Two copper bars pinch a fixed contact 15 mm thick between them, and each bar has a spring on its back. This part goes between spring and bar.

- The bar is 8 mm thick and, where the part sits, 11 mm wide.
- The spring is 13 mm outside and presses with 77 N. Its seat must be 2 mm behind the bar.
- When a fault current runs through both bars, the part and its partner on the other bar should pull towards each other, so that the contacts do not lift.
- The partners must never touch. Their bars' inner faces are 15 mm apart when closed and 14.2 when open.
- Room in the surrounding plastic: 28.7 mm along the bar and 17.7 across.
- Greased, indoors, warm from the current.
- 48,000 a year.

The pull has to come from the bars' own magnetic field, so the part is mild steel, bent to a channel round the bar. Two such channels, facing each other, close the field across a small gap and attract.

It is 28 long, 17 wide and 16 high, in 2 mm sheet, which also sets the spring's seat. Inside it is 13 mm wide, 1 mm clear of the bar on each side. The legs pass the bar by 6 mm and end 1.5 mm from the middle of the pair. That leaves 3 mm between partners when closed and 2.2 when open. I estimate the pull at 180 N a pair, still to be tested.

At 48,000 a year a progressive die notches, bends and parts it from strip. The inside radius is 1 mm. There is a 3 mm hole in the back. Tumbling takes off the burrs and nickel keeps rust away.

The part in CadQuery (millimetres):

```python
"""Pinch yoke. Sits astride a bar. The yokes of a pair face each other across 3 mm, and a fault current pulls them together with 180 N."""

import cadquery as cq

YOKE_L, YOKE_W, YOKE_H, YOKE_T, YOKE_BEND, YOKE_HOLE = 28, 17, 16, 2, 1, 3
UP = (True, True, False)

channel = (
    cq.Workplane("XY")
    .box(YOKE_L, YOKE_W, YOKE_H, centered=UP)
    .edges("|X and <Z")
    .fillet(YOKE_BEND + YOKE_T)
)
inside = (
    cq.Workplane("XY", origin=(0, 0, YOKE_T))
    .box(YOKE_L, YOKE_W - 2 * YOKE_T, YOKE_H, centered=UP)
    .edges("|X and <Z")
    .fillet(YOKE_BEND)
)
yoke = channel.cut(inside).faces("<Z").workplane(origin=(0, 0, 0)).hole(YOKE_HOLE, YOKE_T)

result = yoke
```
